At the moving end of a model car's shock absorber, the coil spring has to push on the rod end. We need the piece between them; there are four on a car, so 3200 a year.

Put zero at the outer face of the shock's cap, with the car at rest. A 3 mm rod comes out of the cap. The rod end is screwed onto it: its shank is 6 mm in diameter and starts at 7 mm. The spring's end is at 11.5 mm; the spring is 18.3 mm outside and 14.7 mm inside.

The piece must also stop the shock after 2.5 mm of compression, by meeting the cap. At that point the spring gives 30 N and the stop takes another 52 N. The spring must stay central, and grit is always about.

The spring's end lies 4.5 mm beyond the start of the rod end's shank, so the cup fits over the shank like a sleeve. A 6.2 mm counterbore, 6 mm deep, takes it, and its floor bears on the shank's end face. A 3.1 mm hole lets the rod through.

I turn it from acetal, which is light and cushions the stop. The flange is 19 mm across and 1.5 mm thick, and covers the whole spring. A 14.4 mm spigot, 1.5 mm high, centres the spring with 0.15 mm of play all round.

The nose is 9.4 mm in diameter and starts at 2.5 mm, so it meets the cap exactly when the stroke is used up. It has about 62 mm² of face: 52 / 62 = 0.8 MPa, so the stop will not hammer flat. The cup is 10.5 mm long overall.

CAD program (CadQuery, mm):

```python
"""Spring cup.

z runs along the shock from the ball at its fixed end, so the cap's outer face, the brief's zero, is at z = 39 (GLAND_TO).
"""

import cadquery as cq

SHOCK_L = 60
ROD_END_L = 14
BUMP = 2.5
GLAND_TO = 39
SPRING_Z = 25.5
SPRING_FITTED = 25
SEAT_D = 19
SPIGOT_D = 14.4

CUP_Z, CUP_FLOOR, CUP_SLEEVE = SPRING_Z + SPRING_FITTED, SHOCK_L - ROD_END_L, 6.2
SPRING_CUP_OUTSIDE = [
    (4.7, GLAND_TO + BUMP),
    (4.7, CUP_Z - 1.5),
    (SPIGOT_D / 2, CUP_Z - 1.5),
    (SPIGOT_D / 2, CUP_Z),
    (SEAT_D / 2, CUP_Z),
    (SEAT_D / 2, CUP_Z + 1.5),
]

result = (
    cq.Workplane("XZ")
    .polyline([(0, GLAND_TO + BUMP), *SPRING_CUP_OUTSIDE, (0, CUP_Z + 1.5)])
    .close()
    .revolve(360, (0, 0), (0, 1))
    .faces(">Z")
    .workplane(origin=(0, 0, 0))
    .cboreHole(3.1, CUP_SLEEVE, CUP_Z + 1.5 - CUP_FLOOR)
)
```
